- Holds a mop handle and hinges it to the joint below. Datum: hinge axis; z runs up the handle.
- Handles: round, 20 to 24 mm, held over 55 mm or more. Some have a 6 mm cross hole 22 mm from the end; a separate 5 mm peg passes through it at z = 64, on a clip of 29.7 mm inside diameter.
- Hinge: a link's eye 11.6 mm thick and 8 mm in radius, and a pin pushed in from the front. The pin is 9 mm wide, then 7.8 mm from 16.4 mm behind its head. Barbs 8.9 mm wide catch at 19.1 mm. A key, 2 × 3 mm and 1.2 mm high, sits under the head.
- A hand nut with a 12° inner cone closes on the handle: 29.6 mm wide at z = 104 when slack, with 11.5 mm of travel. Its thread is right-hand, 2.5 mm pitch, 32.4 mm at the ridges.
- Loads: 100 N push or pull, 3 Nm twist.
- 50,000 a year.

One moulding in PP can be both a stiff tube and a springy collet. Six slits leave six flat fingers, 1.8 mm thick at the root and 1.4 mm at the neck. On a 20 mm handle they strain about 3 × 1.8 × 2.05 / (2 × 14.3²) = 2.7%. Round pads outside meet the nut's cone.

The bore is 24.3 mm wide at its floor, where six sloping ribs stop and centre the handle, 63 mm deep. The tube's wall is about 2.5 mm.

Below, the tube becomes a fork with a 12.1 mm gap and cheeks 4.45 mm thick. The front cheek has a 9.2 mm hole and a notch for the key. The rear one has an 8 mm hole and a recess 2 mm deep, in which the barbs sit protected.

Two slides form the outside, thread and cross holes. They open first, because the fingers narrow toward the mouth and must spring outward off the core.

The model, in CadQuery:

```python
"""Socket."""

import cadquery as cq
from math import atan2, cos, radians, sin, tan

DRAFT, FINE_DRAFT = 1, 0.5  # fine: ribs and bores
PLAY, SIDE_PLAY = 0.2, 0.25  # on a pivot's diameter, and at each of its faces


def slope(angle):
    return tan(radians(angle))


WALL = 2.5
RIB = 1.5
LINK_T = 11.6
LINK_EDGE_R = 0.8
FORK_R, FORK_T, FORK_EDGE_R, GAP, GAP_Z = 10.4, 21, 4, LINK_T + 2 * SIDE_PLAY, 15.5
FLAT_Z, SHOULDER_Z, RAMP_H = 8, 32.5, 4.5
NECK_R, TUBE_R, TUBE_TOP_R = 13, 14.5, 14.9
PEG_Z, PEG_HOLE = 64, 5.8
BORE_R, BORE_DRAFT = 12.15, 0.55  # for handles of 20 to 24 mm
STOPS, STOP_R, STOP_Z, STOP_CONE = 6, 8.5, 42, 30  # ribs that stop and centre the handle's end
COLLAR_Z, GROOVE_Z, THREAD_END, GROOVE_TURNS = 72, 69, 89, 9
PITCH, CREST_R, ROOT_R, ROOT_NOSE, THREAD_FLANK = 2.5, 16.8, 15.9, 0.5, 35
SINK_D, SINK = 11, 2  # recess for the pin's barbs in the rear cheek
FINGERS, FINGER_T, FINGER_NECK_T, FINGER_FOOT, COLLET_R = 6, 1.8, 1.4, 0.7, 15.2
BITE_R, PAD_R, PAD_Z, PAD_L, MOUTH_Z = 12.05, 14.8, 104, 3, 105.5
SLIT_W = 2.4
SLIT_DRAFT = 4
COLLET_BORE_R, NECK_BORE_R = BORE_R + (THREAD_END - STOP_Z) * slope(BORE_DRAFT), BITE_R + 0.15
PIN_D = 9
TAIL_D = 7.8
KEY_W, KEY_H, KEY_L = 2, 1.2, 3  # the pin's key, which keeps the two legs of its split tail edge-on to the handle's twist
CONE = 12


def flared_box(origin, length, width, depth, draft, plane="XY"):
    """A box that widens by the draft on all sides, from its origin to its depth."""
    growth = 2 * abs(depth) * slope(draft)
    return (
        cq.Workplane(plane, origin=origin)
        .rect(length, width)
        .workplane(offset=depth)
        .rect(length + growth, width + growth)
        .loft(ruled=True)
    )


def thread_turn(tip_r, wide_r, nose):
    """One right-hand turn of a round-nosed V that points at the axis, from +x at z = 0."""
    apex = tip_r + nose - nose / sin(radians(THREAD_FLANK))
    spread = (wide_r - apex) * slope(THREAD_FLANK)
    nose_x = tip_r + nose - nose * sin(radians(THREAD_FLANK))
    nose_z = nose * cos(radians(THREAD_FLANK))
    return (
        cq.Workplane("XZ")
        .moveTo(wide_r, -spread)
        .lineTo(wide_r, spread)
        .lineTo(nose_x, nose_z)
        .threePointArc((tip_r, 0), (nose_x, -nose_z))
        .close()
        .sweep(cq.Wire.makeHelix(PITCH, PITCH, tip_r), isFrenet=True)
    )


def fork_sides(inset=0):
    """All that lies between the fork's flat sides and the ramps above them; with an inset, their inner faces."""
    x, z = FORK_R - inset, SHOULDER_Z - RAMP_H + inset / 2
    wide = x + 2 * (TUBE_R - FORK_R)

    def outline(d):
        """The outline, with its sides and ramps moved in by d."""
        rise = d * tan(atan2(wide - x, 2 * RAMP_H) / 2)
        right = [(x - inset / 4 - d, -1), (x - d, z + rise), (wide - d, z + 2 * RAMP_H + rise), (wide - d, 2 * MOUTH_Z)]
        return right + [(-px, pz) for px, pz in reversed(right)]

    section = cq.Workplane("XZ").polyline(outline(0)).close()
    if inset:
        return section.extrude(2 * TUBE_R, both=True)
    half = (
        section.workplane(offset=2 * TUBE_R)
        .polyline(outline(2 * TUBE_R * slope(DRAFT)))
        .close()
        .loft(ruled=True)
    )
    return half.mirror("XZ", union=True)


def finger_flats(*rows):
    """A hexagonal body through rows of (distance of its flats from the axis, z)."""
    corners = [radians(i * 360 / FINGERS) for i in range(FINGERS)]
    sections = []
    for r, z in rows:
        corner_r = r / cos(radians(180 / FINGERS))
        sections.append(cq.Wire.makePolygon([cq.Vector(corner_r * cos(a), corner_r * sin(a), z) for a in corners], close=True))
    return cq.Workplane(obj=cq.Solid.makeLoft(sections, True))


def collet():
    """The fingers' outside: flats, and round pads for the nut's cone."""
    root, neck, neck_z = COLLET_BORE_R + FINGER_T, NECK_BORE_R + FINGER_NECK_T, PAD_Z - PAD_L
    return (
        cq.Workplane("XZ")
        .polyline([(0, THREAD_END), (COLLET_R, THREAD_END), (neck + FINGER_FOOT, neck_z), (PAD_R, PAD_Z),
                   (PAD_R - (MOUTH_Z - PAD_Z) * slope(CONE), MOUTH_Z), (0, MOUTH_Z)])
        .close()
        .revolve(360, (0, 0, 0), (0, 1, 0))
        .intersect(finger_flats((root + FINGER_FOOT, THREAD_END), (root, THREAD_END + FINGER_FOOT),
                                (neck, neck_z), (COLLET_R + 1, MOUTH_Z)))
    )


def socket_bore(top):
    """The bore, the ribs that stop the handle, the hollow under them, the fingers' inner faces and the slits."""
    stop = flared_box((STOP_R + WALL, 0, STOP_Z + 2), WALL * 2, RIB, GAP_Z - STOP_Z, FINE_DRAFT)
    stop = stop.cut(cq.Solid.makeCone(0, CREST_R, CREST_R * slope(STOP_CONE),
                                      cq.Vector(0, 0, STOP_Z - (BORE_R - 1) * slope(STOP_CONE))))
    bore = (
        cq.Workplane("XZ")
        .polyline([(0, GAP_Z + 2), (FORK_T / 2 - 1.5, GAP_Z + 2), (BORE_R - 0.8, SHOULDER_Z), (BORE_R, STOP_Z),
                   (COLLET_BORE_R, THREAD_END), (0, THREAD_END)])
        .close()
        .revolve(360, (0, 0, 0), (0, 1, 0))
        .intersect(fork_sides(WALL))
        .faces("<Z")
        .edges()
        .fillet(1)
    )
    for i in range(STOPS):
        bore = bore.cut(stop.rotate((0, 0, 0), (0, 0, 1), i * 360 / STOPS))
    bore = bore.union(finger_flats((COLLET_BORE_R + 0.05, THREAD_END), (NECK_BORE_R, PAD_Z - PAD_L), (BITE_R, PAD_Z),
                                   (COLLET_BORE_R, MOUTH_Z), (COLLET_BORE_R, top)))
    slit = flared_box((PAD_R, 0, THREAD_END), 2 * FINGER_T, SLIT_W, top - THREAD_END, SLIT_DRAFT)
    for i in range(FINGERS):
        bore = bore.union(slit.rotate((0, 0, 0), (0, 0, 1), i * 360 / FINGERS))
    return bore


def fork_gap():
    top, bottom = GAP / 2 - GAP_Z * slope(FINE_DRAFT), GAP / 2 + 2 * GAP_Z * slope(FINE_DRAFT)
    return (
        cq.Workplane("YZ")
        .polyline([(-bottom, -2 * GAP_Z), (bottom, -2 * GAP_Z), (top, GAP_Z), (-top, GAP_Z)])
        .close()
        .extrude(TUBE_R, both=True)
        .edges("|X and >Z")
        .fillet(LINK_EDGE_R)
    )


groove = thread_turn(ROOT_R, CREST_R + 0.1, ROOT_NOSE)
socket = (
    cq.Workplane("XZ")
    .moveTo(TUBE_TOP_R, COLLAR_Z)
    .lineTo(TUBE_R, SHOULDER_Z)
    .tangentArcPoint((NECK_R, 0), relative=False)
    .lineTo(0, 0)
    .lineTo(0, THREAD_END)
    .lineTo(ROOT_R - 0.1, THREAD_END)
    .lineTo(CREST_R, THREAD_END - 0.7)
    .lineTo(CREST_R, COLLAR_Z + 0.2)
    .close()
    .revolve(360, (0, 0, 0), (0, 1, 0))
    .intersect(fork_sides())
)

# the cheeks' flats, which run out into the tube
flat = (
    cq.Workplane("YZ")
    .moveTo(FORK_T / 2, -1)
    .lineTo(FORK_T / 2, FLAT_Z)
    .tangentArcPoint((TUBE_R + 0.5, SHOULDER_Z), relative=False)
    .lineTo(TUBE_R + 0.5, -1)
    .close()
    .extrude(TUBE_R, both=True)
)
socket = socket.cut(flat).cut(flat.mirror("XZ"))
socket = (
    socket.edges()
    .filter(lambda e: 1 < e.Center().z < SHOULDER_Z
            and abs(e.Center().y) > FORK_T / 2 - 0.1
            and abs(e.Center().x) > 1)
    .fillet(FORK_EDGE_R)
)

# round ends of the cheeks
right_half = cq.Workplane("YZ").rect(4 * TUBE_R, 4 * MOUTH_Z).extrude(2 * TUBE_R)
foot = socket.intersect(right_half).faces("<Z").val()
socket = socket.union(cq.Workplane(obj=cq.Solid.revolve(foot, 180, cq.Vector(0, 0, 0), cq.Vector(0, 1, 0))))

for turn in range(GROOVE_TURNS):
    socket = socket.cut(groove.translate((0, 0, GROOVE_Z + turn * PITCH)))
socket = socket.union(collet())
socket = socket.cut(socket_bore(MOUTH_Z + 1)).cut(fork_gap())

socket = socket.cut(cq.Workplane("XZ").circle((PIN_D + PLAY) / 2).extrude(CREST_R))
socket = socket.cut(
    cq.Workplane("XZ")
    .circle((TAIL_D + PLAY) / 2)
    .moveTo(0, PEG_Z)
    .circle(PEG_HOLE / 2)
    .extrude(CREST_R, both=True)
)
socket = socket.cut(
    cq.Workplane("XZ", origin=(0, FORK_T / 2 - SINK, 0))
    .circle(SINK_D / 2)
    .workplane(offset=-2 * SINK)
    .circle(SINK_D / 2 + 2 * SINK * slope(DRAFT))
    .loft(ruled=True)
)

# the notch for the pin's key
notch_h = PIN_D / 2 + KEY_H + PLAY
socket = socket.cut(
    flared_box((0, KEY_L + PLAY - FORK_T / 2, notch_h / 2), KEY_W + PLAY, notch_h, 2 * KEY_L, DRAFT, plane="XZ")
)

result = socket
```
